- Hinged lid over two accessory pockets on the front of a circuit breaker; users open it on site. It also fills the board's door cut-out.
- Datum: centre of the breaker's back; x to the load end, z to the front.
- Seat on the case at z 56; case 75 mm wide.
- Hinge: 3.25 mm holes at (56.5, 52), in side faces about 70.2 mm apart.
- Two 2.9 mm screws at x -35.5, y ±12.5.
- Two of the case's own screws lie at the lid's hinge edge, at x 47.6, y ±12.5, sunk in 5.9 mm holes; the lid is notched round them.
- A round hood on the case, radius 39.2 about (8.5, 23), stands under the lid; it is 29.6 mm wide up to x 20 and 21.4 beyond.
- Handle grip, 8 mm wide, moves between x -10 and 20 where it passes the lid; its tip stands at about z 80 to 82. ON is toward -x.
- Test button, 2.7 mm square, at x 22.3, y 7.8, top z 68.8; the lid must swing over it.
- Door: cut-out 25 x 52 mm centred on the datum, back face at z 66.
- Indoors, -25 to 70 °C; 200,000 a year.

Users open this lid by hand, so the hinge must snap on and survive bending. Flame-retardant polycarbonate is tough enough for that, and injection moulding forms hinge, deck and nose in one piece.

Two ears about 2.0 mm thick carry 3 mm pegs that reach roughly 0.8 mm into the case. The ears spring apart to fit, so there is no hinge pin.

The deck is 1.8 mm thick at z 60. From it rises a nose 51 x 22.3 mm, which passes the cut-out with at least 0.5 mm a side and stands about 5 mm beyond the door's back. The wings beside it stop at z 64.6, 1.4 mm under the door.

The handle slot is 30 x 9 mm, with a collar running down to the hood. At ON the grip's tip leans over the slot's end and catches the lid, so users must switch the breaker off before they lift it. The button's collar flares toward the inside, because the lid swings over the button in an arc.

CAD program (build123d, mm):

```python
"""Accessory cover."""

from math import copysign
from build123d import *

LENGTH, WIDTH, PITCH = 130, 75, 25
END = LENGTH / 2
PARTITIONS = (-PITCH / 2, PITCH / 2)
SEAM = 39.5
TOP = 56
FRONT = 60
DRAFT, COVER_DRAFT = 0.6, 1
COVER_SCREW_X = 47.6
LID_SCREW_X, LID_SCREW_Z = -35.5, 57.5
NOSE_X, NOSE, WINGS, SLOT = 25.5, 22, 66.4, (-10, 20, 9)
LID_HINGE, LID_PEG, EAR_R, EAR_Y = Vector(56.5, 52), 3, 4.1, 35.35
BUTTON_X = 22.3
BUTTON_Y = 7.8
BUTTON_THROAT = 67.6
YOKE_AT = Vector(8.5, 23)
SKIRT_W = 19
HOOD_R = 39.2
CUT, KEEP = Mode.SUBTRACT, Mode.INTERSECT


def xyz(point, y=0):
    return [point.X, y, point.Y]


def pair(value):
    return (-value, value)


def grid(xs, ys):
    return [(x, y) for x in xs for y in ys]


def prism(x0, x1, width, z0, z1, ys=(0,), mode=Mode.ADD, r=0, draft=DRAFT):
    """Drafted blocks or pockets, one at each y: to size at z0, narrower toward z1."""
    way = copysign(1, z1 - z0)
    with BuildSketch(Plane((0, 0, z0), (1, 0, 0), (0, 0, way))) as plan:
        with Locations([((x0 + x1) / 2, way * y) for y in ys]):
            RectangleRounded(abs(x1 - x0), width, r) if r else Rectangle(abs(x1 - x0), width)
    return extrude(plan.sketch, abs(z1 - z0), taper=draft, mode=mode)


def boss(d, z0, z1, points=((0, 0),), mode=Mode.ADD, draft=DRAFT):
    """Drafted bosses or cored holes: to size at z0, narrower toward z1."""
    way = copysign(1, z1 - z0)
    with BuildSketch(Plane((0, 0, z0), (1, 0, 0), (0, 0, way))) as plan:
        with Locations([(x, way * y) for x, y in points]):
            Circle(d / 2)
    return extrude(plan.sketch, abs(z1 - z0), taper=draft, mode=mode)


def across(d, length, points=((0, 0),), ys=(0,), mode=Mode.ADD):
    """Shafts or bores along y."""
    with BuildPart(mode=Mode.PRIVATE) as rounds:
        with Locations([tuple(xyz(Vector(p), y)) for p in points for y in ys]):
            Cylinder(d / 2, length, rotation=(90, 0, 0))
    add(rounds.part, mode=mode)


def outline(*corners, r=0, mode=Mode.ADD):
    """A polygon with rounded corners, for a sketch."""
    with BuildSketch(mode=Mode.PRIVATE) as polygon:
        Polygon(*corners, align=None)
        if r:
            fillet(polygon.vertices(), r)
    add(polygon.sketch, mode=mode)


def vault(radius, foot, *plans):
    """A round roof about the handle's pivot (YOKE_AT, the hood's centre), over plans (x0, x1, width)"""
    with BuildPart() as roof:
        for plan in plans:
            prism(*plan, foot, 70)
        across(2 * radius, WIDTH, [YOKE_AT], mode=KEEP)
    return roof.part


def lid_room():
    """The hollow under deck, wings and nose"""
    with BuildPart() as room:
        with BuildSketch(Plane.XZ):
            outline((-25, 57), (-25, 61.3), (-11, 62.7), (19, 62.7), (25, 61), (25, 57))
        extrude(amount=WINGS / 2, both=True)
        with BuildPart():
            with BuildSketch(Plane.XZ):
                outline((-25, 57), (-25, 66.2), (-9, 68.6), (9, 68.6), (25, 66.4), (25, 57))
            extrude(amount=NOSE / 2, both=True)
            prism(-30, 30, NOSE - 3.1, 57, 70, mode=KEEP)
        prism(1.5 - NOSE_X, NOSE_X - 1.5, WINGS - 3.6, 57, 70, mode=KEEP)
        prism(SLOT[0] - 1.4, SLOT[1] + 1.4, SLOT[2] + 2.6, 70, FRONT - 1.8, mode=CUT)  # collar round the slot, down to the hood
        prism(BUTTON_X - 5.6, NOSE_X, 6, 70, 63.5, [BUTTON_Y], CUT)  # collar round the button, flared to swing over it
        for z, back, width in ((BUTTON_THROAT, 2.4, 3.2), (60.5, 5.4, 3.5)):
            with BuildSketch(Plane.XY.offset(z)):
                with Locations((BUTTON_X - back, BUTTON_Y)):
                    Rectangle(back + width / 2 - 0.05, width, align=(Align.MIN, Align.CENTER))
        loft()
        add(vault(HOOD_R + 0.3, TOP, (SLOT[0] - 2, 40, SKIRT_W + 3.2)))
        with BuildSketch(Plane.XZ):
            outline((-43.3, TOP), (-41.7, FRONT - 1.8), (41.7, FRONT - 1.8), (43.8, TOP))
        extrude(amount=EAR_Y - 0.1, both=True)
        boss(8.6, FRONT, TOP, grid([LID_SCREW_X], PARTITIONS), CUT)
    return room.part


with BuildPart() as lid:
    with BuildSketch(Plane.XZ):
        outline((-45.5, TOP), (31.7, TOP), (40, LID_HINGE.Y - EAR_R), LID_HINGE - Vector(0, EAR_R), LID_HINGE + Vector(0, EAR_R),
                (46.3, LID_HINGE.Y + EAR_R), (46, TOP + 0.8), (42.5, FRONT), (-42.5, FRONT), (-45.5, TOP + 1))
        with Locations(LID_HINGE):
            Circle(EAR_R)
    extrude(amount=WIDTH / 2, both=True)
    prism(-END, END, WIDTH, SEAM, 70, mode=KEEP, draft=COVER_DRAFT)
    prism(20, END, 2 * EAR_Y, 47, TOP, mode=CUT)
    prism(46.1, END, 2 * EAR_Y, 47, FRONT, mode=CUT)
    with BuildPart():  # wings, with a sunk field for the rating
        with BuildSketch(Plane.XZ):
            with BuildLine():
                Polyline((-11.3, 64.6), (-11.2, 64.2), (19.9, 64.2), (20, 64.5), (26, 62.7), (26, 59), (-26, 59), (-26, 62.9))
                RadiusArc((-26, 62.9), (-11.3, 64.6), 120)
            make_face()
        extrude(amount=WIDTH / 2, both=True)
        prism(-NOSE_X, NOSE_X, WINGS, FRONT - 1, 66, mode=KEEP, r=0.6, draft=COVER_DRAFT)
    with BuildPart():  # crowned nose
        with BuildSketch(Plane.XZ):
            with BuildLine():
                Polyline((26, 68.1), (26, 59), (-26, 59), (-26, 68.1))
                ThreePointArc((-26, 68.1), (0, 70.9), (26, 68.1))
            make_face()
            outline((-22.2, 68.4), (-11.2, 69.9), (-11, 72), (-22.6, 72), mode=CUT)
        extrude(amount=NOSE, both=True)
        prism(-NOSE_X, NOSE_X, NOSE + 0.3, FRONT - 1, 72, mode=KEEP, r=0.6, draft=COVER_DRAFT)
    add(lid_room(), mode=CUT)
    prism(*SLOT, 71, TOP, mode=CUT, r=0.8)
    prism(BUTTON_X - 2.4, BUTTON_X + 1.55, 3.2, BUTTON_THROAT, 71, [BUTTON_Y], CUT, draft=-DRAFT)
    boss(6.4, FRONT, LID_SCREW_Z, grid([LID_SCREW_X], PARTITIONS), CUT)
    boss(3.4, LID_SCREW_Z, TOP, grid([LID_SCREW_X], PARTITIONS), CUT)
    boss(6.6, FRONT, TOP - 1, grid([COVER_SCREW_X - 0.6], PARTITIONS), CUT)
    across(LID_PEG, 1.6, [LID_HINGE], pair(EAR_Y - 0.25))  # hinge pegs

result = lid.part
```
